One part must close either end of a pressure tube on an ROV, at 1.0 MPa in sea water, and carry what bolts on outside.

Datum is the flange's outer face. The tube's end sits 8 mm behind it. The tube is 114 mm outside, with a mouth of 106 mm for the first 10 mm and a seal bore of 104 mm from 12 to 30 mm in. Lock screws (M3) come through the tube radially, 5 mm from its end: at 0, 180 and 270° at the bow, at 90, 210 and 330° at the stern.

On the face sits either a dome with a 110 mm flange or a cap with a 94 mm chamber, held by six M3 screws on a 118 mm circle, evenly spaced from 90°. The cap centres on a 130 mm rim. At the inner end a tray ring takes four M3 screws on a 92 mm circle, evenly spaced from 45°. Cables need an 80 mm opening. It must come out again after months of salt. Two per vehicle, 40 a year.

Sealing and one-part-for-both-ends drive this shape. It is turned from 6061-T6 and black anodised: an 8 mm rim, a spigot to 36 mm overall, and an 84 mm bore for the cables.

The spigot has 0.16 mm of play in both tube diameters. Two grooves, 99.2 mm across and 4.15 wide, hold O-rings of 3 mm cord with 20% squeeze. The second backs up the first. On the face, a groove 1.9 mm deep squeezes a 2.5 mm cord by 24%, and lies inside the dome's flange and outside the cap's chamber.

All six lock holes are drilled, so the flange suits both ends. They are blind and ahead of the seals, so they open no path inward.

Depth pushes the flange in with about 8.5 kN. The tube's end takes that at roughly 8 MPa, and the lock screws carry none of it. Two extra M3 threads, 55 mm from the axis, take jacking screws that bear on the tube's end and draw a stuck flange.

The part in build123d (millimetres):

```python
"""Seal flange."""

import math
from typing import NamedTuple
from build123d import *

MOUTH_D = 106
MOUTH_L = 10
SEAL_BORE = 104
RIM_D, RIM_T, FLANGE_BORE, FLANGE_L, SEAL_PLAY = 130, 8, 84, 36, 0.16  # the anodic coat takes 0.05 of the play
GROOVE_ZS, GROOVE_W, GROOVE_D = (-21, -28), 4.15, 99.2  # for O-rings 99 x 3
FACE_GROOVE_R, FACE_GROOVE_W, FACE_GROOVE_DEEP = 50.25, 3.4, 1.9  # for an O-ring 98 x 2.5
BOLT_R, LOCK_IN, TRAY_BOLT_R = 59, 5, 46
BOW_LOCKS, STERN_LOCKS = (0, 180, 270), (90, 210, 330)  # a driver reaches those at the stern with the housing in its frame
JACK_R = 55  # two M3 screws run in here bear on the tube's end and draw the flange
PITCH = {2: 0.4, 2.5: 0.45, 3: 0.5, 4: 0.7, 5: 0.8, 10: 1.5}
UP = (0, 0, 1)
DOWN = (0, 0, -1)
UNDER = (Align.CENTER, Align.CENTER, Align.MAX)


def spot(x, y, z, out=UP):
    """The mouth of a hole, or the seat of a screw's head; its z points out of the work."""
    return Plane((x, y, z), z_dir=out).location


def polar(r, angle):
    return r * math.cos(math.radians(angle)), r * math.sin(math.radians(angle))


def circle(r, count, z, start=0, out=UP):
    return [spot(*polar(r, start + 360 * k / count), z, out) for k in range(count)]


def on_rim(r, angles, z):
    return [spot(*polar(r, a), z, (*polar(1, a), 0)) for a in angles]


class Holes(NamedTuple):
    """Like holes: d is the thread's size where they are tapped, depth is drilled, thread is tapped, sink is the countersink across."""
    spots: list
    d: float
    depth: float
    thread: float = 0
    sink: float = 0


def bore(*groups):
    for h in groups:
        with Locations(*h.spots):
            Cylinder(h.d / 2, h.thread or h.depth, align=UNDER, mode=Mode.SUBTRACT)
            if 0 < h.thread < h.depth:
                Cylinder((h.d - PITCH[h.d]) / 2, h.depth, align=UNDER, mode=Mode.SUBTRACT)
            if h.sink:
                Cone(h.d / 2, h.sink / 2, (h.sink - h.d) / 2, align=UNDER, mode=Mode.SUBTRACT)


RIM_HOLES = Holes(circle(BOLT_R, 6, 0, 90) + circle(JACK_R, 2, 0), 3, RIM_T, RIM_T)
FLANGE_HOLES = [Holes(on_rim((MOUTH_D - SEAL_PLAY) / 2, BOW_LOCKS + STERN_LOCKS, -RIM_T - LOCK_IN), 3, 8.5, 7),  # one flange serves at both ends
                Holes(circle(TRAY_BOLT_R, 4, -FLANGE_L, 45, DOWN), 3, 9, 7.5)]


def section(points):
    """Half the section of a round piece, as (radius, z)."""
    with BuildSketch(Plane.XZ) as half:
        Polygon(*points, align=None)
    return half.sketch


def annulus(r, width, z):
    with BuildSketch(Plane.XY.offset(z)) as ring:
        Circle(r + width / 2)
        Circle(r - width / 2, mode=Mode.SUBTRACT)
    return ring.sketch


PILOT_R, LAND_R = (MOUTH_D - SEAL_PLAY) / 2, (SEAL_BORE - SEAL_PLAY) / 2
FLANGE_SPIGOT = [(LAND_R - 0.6, -FLANGE_L), (LAND_R, 2 - FLANGE_L), (LAND_R, -RIM_T - MOUTH_L - 0.5), (PILOT_R, -RIM_T - MOUTH_L + 1.5),
                 (PILOT_R, -RIM_T), (RIM_D / 2 - 0.5, -RIM_T), (RIM_D / 2, 0.5 - RIM_T)]

with BuildPart() as flange:
    revolve(section([(FLANGE_BORE / 2 + 0.5, 0), (FLANGE_BORE / 2, -0.5), (FLANGE_BORE / 2, 0.5 - FLANGE_L), (FLANGE_BORE / 2 + 0.5, -FLANGE_L),
                     *FLANGE_SPIGOT, (RIM_D / 2, -0.5), (RIM_D / 2 - 0.5, 0)]), Axis.Z)
    for z in GROOVE_ZS:
        extrude(annulus(GROOVE_D / 2 + 5, 10, z), -GROOVE_W, mode=Mode.SUBTRACT)
    extrude(annulus(FACE_GROOVE_R, FACE_GROOVE_W, 0), -FACE_GROOVE_DEEP, mode=Mode.SUBTRACT)
    bore(RIM_HOLES, *FLANGE_HOLES)

result = flange.part
```
